A light sheet-metal lid hinges on two of these pins, and friction at them holds it at any angle. Take the outer face of the fixed bracket as zero.

Inward, the bracket is 3.04 thick with a 3.2 mm square hole. Behind it sits a disc spring stack, bore 3.2, 5.9 long when set to 370 N, then an M3 nut with 5.5 mm of thread. Outward come a friction washer 1.6 thick with a 4.1 bore, the lid's cheek at 1.2 with a 4.25 hole, and a second washer 0.4 thick, 7 across, bore 4.1.

The pin goes in from outside and must clamp this stack. It must not turn when the lid moves or when the nut is set from inside. As the washers wear, it has to follow them inward by half a millimetre. It is visible on a laboratory instrument that gets wiped down. Quantity: 400 a year.

The pin is a small shouldered screw, so I turn it from 303 stainless bar, which needs no coating against wiping. The clamp force gives 370 / 5.0 = 74 MPa in the M3 thread, which is modest.

A 4 mm shank carries washers and cheek. The head, 7 across and 1.4 high, covers the outer washer and bears on it at 3.2 mm from the bracket.

To stop rotation, a square of 3.15 is milled on the shank and slides in the bracket's hole. It runs from 2.44 inside the bracket's face to 0.6 outside it. That 0.6 is the wear allowance: the pin can move in that far before the round shank meets the bracket.

The M3 end reaches 14 mm inward, through the springs and nearly the whole thread of the nut. A 1 mm slot in the head lets a screwdriver line up the square. Square and slot are milled in one set-up.

The part in FreeCAD (millimetres):

```python
"""Lid pivot. A slotted M3 screw; z = 0 is the bracket's outer face. Its square slides in the bracket, so the lid can't turn it or its nut."""

import FreeCAD as App
import Part
from FreeCAD import Vector

SKIN = 1.21
BRACKET_T = 3.04
LID_WASHER, LID_SHIM, PIVOT_D, PIVOT_SQUARE, PIVOT_FLOAT = 1.6, 0.4, 4, 3.2, 0.6


def lathe_body(profile):
    """Revolves corners (diameter, z) about z."""
    points = [Vector(d / 2, 0, z) for d, z in profile]
    face = Part.Face(Part.makePolygon(points + points[:1]))
    return face.revolve(Vector(0, 0, 0), Vector(0, 0, 1), 360)


PIVOT_SHOULDER, PIVOT_HEAD, PIVOT_SLOT = LID_WASHER + SKIN + LID_SHIM, 1.4, (1, 0.7)
PIVOT_TIP, PIVOT_KEY, PIVOT_FLATS = -14, PIVOT_FLOAT - BRACKET_T, PIVOT_SQUARE - 0.05
LID_PIVOT_PROFILE = [(0, PIVOT_TIP), (2.3, PIVOT_TIP), (3, PIVOT_TIP + 0.35), (3, PIVOT_KEY), (PIVOT_D, PIVOT_KEY + 0.5), (PIVOT_D, PIVOT_SHOULDER),
                     (7, PIVOT_SHOULDER), (7, PIVOT_SHOULDER + 0.7), (5.6, PIVOT_SHOULDER + PIVOT_HEAD), (0, PIVOT_SHOULDER + PIVOT_HEAD)]

pivot = lathe_body(LID_PIVOT_PROFILE)

key_length = PIVOT_FLOAT - PIVOT_KEY
around_key = Part.makeCylinder(PIVOT_D, key_length, Vector(0, 0, PIVOT_KEY))
key = Part.makeBox(PIVOT_FLATS, PIVOT_FLATS, key_length, Vector(-PIVOT_FLATS / 2, -PIVOT_FLATS / 2, PIVOT_KEY))
pivot = pivot.cut(around_key.cut(key))

slot_width, slot_depth = PIVOT_SLOT
slot = Part.makeBox(10, slot_width, slot_depth, Vector(-5, -slot_width / 2, PIVOT_SHOULDER + PIVOT_HEAD - slot_depth))
pivot = pivot.cut(slot)

result = pivot
Part.show(result)
```
